The floor joins a robot's turning drum to the reducer below it. Datum: the reducer's output face and axis. 100 a year.

- Reducer: output 85 across, sixteen M4 threads on a 77 mm circle. Torque up to 134 N m, and 198 in an emergency stop; tilt 72 N m.
- Drum: tube 234 x 226. Its lower end is 6 mm above the datum; six radial M4 screws sit 8 mm higher, every 60 degrees from 22.5.
- A cable guard, 25 across, hangs through the middle on three M3 at radius 17.5.
- A flat tray for cables, up to 224 across, lies 20 mm above the datum, on three M3 at radius 95, at 90, 210 and 330 degrees.
- A cable bracket takes two M4 at radii 80 and 94, at 150 degrees.
- A 10 mm steel stop pin points down at radius 78, at 270 degrees, and takes 1,700 N.
- A fan below must draw air through the floor.

Reducer and drum must share one axis, so this is a turned piece of 6061-T6 with both seats cut in it. A recess 85 mm wide and 2 mm deep sits over the output's rim. A 225.9 mm spigot, 14 mm high, centres the drum, which stands on an 8 mm rim.

Sixteen M4 at about 2.8 kN each, with friction of 0.15, hold 16 x 2,800 x 0.15 x 0.0385 = 259 N m against 134, or 198 in an emergency stop: 1.3 times the worst load. The floor is 12 mm thick, and 10 over the reducer.

Six 44 mm vents lie on the stop pin's radius. The pin stands in the web between two of them, in a hole reamed 0.02 mm under size. The tray's and the bracket's threads use the other webs.

The spigot's 6 mm wall takes the radial M4 threads, and its upper edge carries the tray's rim.

The part in CadQuery (millimetres):

```python
"""Drum floor. z = 0 is the underside of its rim, 2 mm below the datum, which is the reducer's output face."""

import math
import cadquery as cq


def ring(radius, count, start=0.0, x=0.0, y=0.0):
    """Points evenly spaced on a circle."""
    return [(x + radius * math.cos(a := math.radians(start + 360 * k / count)), y + radius * math.sin(a)) for k in range(count)]


def polar(radius, angle):
    return ring(radius, 1, angle)[0]


PITCH = {2.5: 0.45, 3: 0.5, 4: 0.7, 5: 0.8, 6: 1.0, 8: 1.25}  # ISO metric coarse
CLEARANCE = {2.5: 2.9, 3: 3.4, 4: 4.5, 5: 5.5, 6: 6.6, 8: 9}  # ISO 273 medium
LEAD_IN = 0.5
DRIVE = 0.02
TURN_UNIT = (110, 26, 102, 64, 85, 40, 77, 4, 38, 29, 15.5)
OUTPUT_SCREWS = 16
PILOT = 2
DOG_R = 78
DOG_D = 10
DRUM_D = 234
DRUM_WALL, DRUM_SPIGOT, SPIGOT_WALL, DRUM_SCREW_IN = 4, 14, 6, 8
DRUM_SCREW_WAYS = [22.5 + 60 * k for k in range(6)]
FLOOR_RIM = 8
FLOOR_T = 12
COIL_END = 150
TRAY_SCREWS = ring(95, 3, 90)
TRAY_BRACKET_SCREWS = (80, 94)
TURN_SLEEVE = (25, 22, 94, 10, 45)


def drill(body, points, d, depth):
    """Holes down from the top of the floor."""
    return body.cut(cq.Workplane("XY", origin=(0, 0, FLOOR_T)).pushPoints(points).circle(d / 2).extrude(-depth))


def tap(body, points, m, depth, under=3):
    """A blind thread, drilled so many pitches deeper."""
    body = drill(body, points, m, depth)
    return drill(body, points, round(m - PITCH[m] + 0.01, 1) if m > 2.5 else 2.05, depth + under * PITCH[m])


def output_screws(unit):
    return ring(unit[6] / 2, OUTPUT_SCREWS)


def sleeve_screws(sleeve):
    return ring(sleeve[4] / 2 - 5, 3, 90)


TRAY_BRACKET_BOLTS = [polar(r, COIL_END) for r in TRAY_BRACKET_SCREWS]

spigot, top = (DRUM_D - 2 * DRUM_WALL - 0.1) / 2, FLOOR_RIM + DRUM_SPIGOT
rim = DRUM_D / 2 - (DRUM_WALL + SPIGOT_WALL)
bore, pilot, outside = TURN_SLEEVE[0] / 2, TURN_UNIT[4] / 2, DRUM_D / 2

part = (
    cq.Workplane("XZ")
    .polyline([
        (bore, PILOT),
        (pilot, PILOT),
        (pilot, LEAD_IN),
        (pilot + LEAD_IN, 0),
        (outside - LEAD_IN, 0),
        (outside, LEAD_IN),
        (outside, FLOOR_RIM),
        (spigot, FLOOR_RIM),
        (spigot, top - 1),
        (spigot - 1, top),
        (rim, top),
        (rim, FLOOR_T),
        (bore + LEAD_IN, FLOOR_T),
        (bore, FLOOR_T - LEAD_IN),
    ])
    .close()
    .revolve(360, (0, 0, 0), (0, 1, 0))
)
part = drill(part, output_screws(TURN_UNIT), CLEARANCE[4], FLOOR_T)
part = drill(part, ring(DOG_R, 6), 44, FLOOR_T)  # the fan draws air through these
part = tap(part, sleeve_screws(TURN_SLEEVE), 3, 6.5)
part = tap(part, TRAY_SCREWS, 3, 8)
part = tap(part, TRAY_BRACKET_BOLTS, 4, 7.5)
part = drill(part, [(0, -DOG_R)], DOG_D - DRIVE, FLOOR_T)

drum_screw = (
    cq.Workplane("YZ", origin=(DRUM_D / 2 - DRUM_WALL, 0, FLOOR_RIM + DRUM_SCREW_IN))
    .circle(4 / 2)
    .extrude(-(SPIGOT_WALL + 1))
)
for a in DRUM_SCREW_WAYS:
    part = part.cut(drum_screw.rotate((0, 0, 0), (0, 0, 1), a))

result = part
```
